A robot's ball-shaped head stands on its torso. This part closes the torso's top and carries the head.

- Datum: the centre of the torso's flat top, which leans 10 degrees forward.
- The top is a plastic ring, 308 mm across with a 248 mm opening, with eight 7 mm holes on a 278 mm circle. Under them a steel frame has M3 threads, the first straight to the left.
- The head's neck has a round foot of 170 mm and four M4 threads on a 132 mm circle at 45 degrees. Its screws come from below.
- The head's cable passes 52 mm left of the centre and 5 mm forward, in a grommet for a 30 mm hole and a 3 mm panel.
- Load: 100 N on the head's top, 0.24 m up: 24 N m.
- Visible, and wiped daily; drips must not enter the torso's joint.
- One per robot, 200 a year.

A flat joint above and a flat joint below call for a flat disc. I laser-cut it from aluminium sheet 5052-H32 and paint it.

The grommet wants a 3 mm panel, and that thickness also carries the head. The 24 N m is held by the foot's edge on one side and two neck screws 132 mm away on the other, which pull with 182 N. From those it is 73 mm out to the frame's screws, so a strip 100 mm wide sees 182 x 73 / 150 = 89 MPa, under half the sheet's typical yield of 193 MPa. Not every aluminium sheet would do: some of it yields below 89 MPa.

The disc is 328 mm across and overhangs the ring all round, by 10 mm at the sides, so drips fall outside the joint. Eight countersunk M3 holes keep the visible top smooth for wiping. The screws go through the torso's wide holes into the frame, which takes their pull; the plastic is only clamped in between. Four 4.5 mm holes serve the neck's screws, and the cable gets its 30 mm hole.

CAD program (CadQuery, mm):

```python
"""Collar."""

import cadquery as cq

COLLAR_D, COLLAR_T, COLLAR_PCD, COLLAR_SCREWS = 328, 3, 278, 8
NECK_PCD = 132
NECK_CABLE = (52, -5)
GROMMET = (30, 24)
CLEAR = {3: 3.4, 4: 4.5, 5: 5.5, 6: 6.6, 8: 8.4}  # clearance holes

SCREW_HEADS = {"ISO4762": {4: (7, 4), 5: (8.5, 5), 6: (10, 6), 8: (13, 8)}, "ISO7380": {3: (5.7, 1.65), 4: (7.6, 2.2), 5: (9.5, 2.75), 6: (10.5, 3.3)},
               "ISO10642": {3: (6.72, 1.86), 4: (8.96, 2.48)}, "TAPPING": {2.2: (4.2, 1.8), 2.9: (5.5, 2.4), 3.5: (6.6, 2.9)}}

collar = (
    cq.Workplane("XY")
    .circle(COLLAR_D / 2)
    .polarArray(NECK_PCD / 2, 45, 360, 4)
    .circle(CLEAR[4] / 2)
    .pushPoints([NECK_CABLE])
    .circle(GROMMET[0] / 2)
    .extrude(COLLAR_T)
    .faces(">Z")
    .workplane(origin=(0, 0, COLLAR_T))
    .polarArray(COLLAR_PCD / 2, 0, 360, COLLAR_SCREWS)
    .cskHole(CLEAR[3], SCREW_HEADS["ISO10642"][3][0], 90)
)

result = collar
```
